At the foot of each landing leg of a small drone, the leg meets a skid that lies along the ground. This part joins them at a right angle. The datum is the skid's axis.

- Skid: 10 mm outside where the leg meets it, running straight through. Its axis is 7 mm above the ground.
- Leg: a tube 16 mm outside, leaning 15 degrees sideways from vertical. Its end is 7.1 mm from the skid's axis.
- The leg's end is filled and takes 2.2 mm thread-forming screws, 6 and 20 mm above that end, square to the skid.
- Loads in a hard landing: 63 N upward and 32 N sideways, at worst at the skid's tip, 145 mm from the leg.
- It works in wet crops and mud.
- 80 are needed each year.

Two crossing sockets with a thin floor between them suit powder printing, and 80 a year would not pay for a mould. The material is PA12.

The leg's socket is 34.9 mm deep. A landing on the skid's tip brings 9.1 N m, which this depth turns into a pair of side forces of roughly 390 N. A short socket would raise them in proportion.

Its bore is 16.3 mm in a 20 mm body, so the wall is 1.85 mm and 0.15 mm all round lets the leg slide in. The leg stands on the floor, 1.95 mm thick above the skid's bore, so landings press on it directly and don't shear the screws.

The cross tube is 30 mm long and 13 mm across, which keeps it 0.5 mm above the ground. Two counterbored holes take the screws. These can't also resist the twist of a sideways landing on the skid's tip. About the leaning leg, the upward and sideways loads together make up to 6.8 N m, which presses each screw against its 1.25 mm of wall with roughly 390 N, or 140 MPa. PA12 bears about 50 MPa, and friction in the socket takes only about a quarter of the twist. So the leg is also glued into the full depth of its socket with toughened epoxy, both faces roughened first, and the screws hold it while the glue sets. A glued leg doesn't come out again, so a broken tee costs the leg too. The 0.15 mm gap leaves room for the glue, which then carries 0.5 MPa; the glued joint is to be tested under that twist.

The part in CadQuery (millimetres):

```python
"""Tee. Bonded on the skid and the leg; the leg stands on the floor of its socket, and two screws keep it there.
The origin is on the skid's axis; X runs along the skid, and Z up the leg, 15 degrees from vertical."""

import cadquery as cq
from math import cos, radians

TUBE_D = 16
GLUE_GAP = 0.3
SMALL_CLEAR = 2.4
EAR_SPOT = 5.2
SKID_Z = 7
SPLAY = 15
HINGE_Z = 180
LEG_REACH = (HINGE_Z - SKID_Z) / cos(radians(SPLAY))
LEG_L = 140
HEAD_L = 32
LEG_FOOT = LEG_REACH - HEAD_L - LEG_L
SKID_SLEEVE_D = 10
TEE_D, TEE_H, TEE_CROSS_D, TEE_CROSS_L, TEE_SPOT, TEE_SCREWS = 20, 42, 13, 30, 9.4, (6, 20)

cross = (
    cq.Workplane("YZ")
    .circle(TEE_CROSS_D / 2)
    .extrude(TEE_CROSS_L / 2, both=True)
    .faces("<X or >X")
    .edges()
    .chamfer(0.5)
)
socket = (
    cq.Workplane("XZ")
    .polyline([(0, -4), (TEE_CROSS_D / 2 - 2, -4), (TEE_D / 2, 1), (TEE_D / 2, TEE_H - 6), (TEE_D / 2 - 0.5, TEE_H), (0, TEE_H)])
    .close()
    .revolve(360, (0, 0, 0), (0, 1, 0))
)
skid = cq.Workplane("YZ").circle((SKID_SLEEVE_D + GLUE_GAP) / 2).extrude(TEE_CROSS_L, both=True)

tee = (
    cross.union(socket)
    .cut(skid)
    .copyWorkplane(cq.Workplane("XY", origin=(0, 0, TEE_H)))
    .pushPoints([(0, 0)])
    .cskHole(TUBE_D + GLUE_GAP, TUBE_D + 1, 90, depth=TEE_H - LEG_FOOT)
    .copyWorkplane(cq.Workplane("XZ", origin=(0, -TEE_D / 2, 0)))
    .pushPoints([(0, LEG_FOOT + z) for z in TEE_SCREWS])
    .cboreHole(SMALL_CLEAR, EAR_SPOT, TEE_D / 2 - TEE_SPOT, depth=TEE_D / 2)
)

result = tee
```
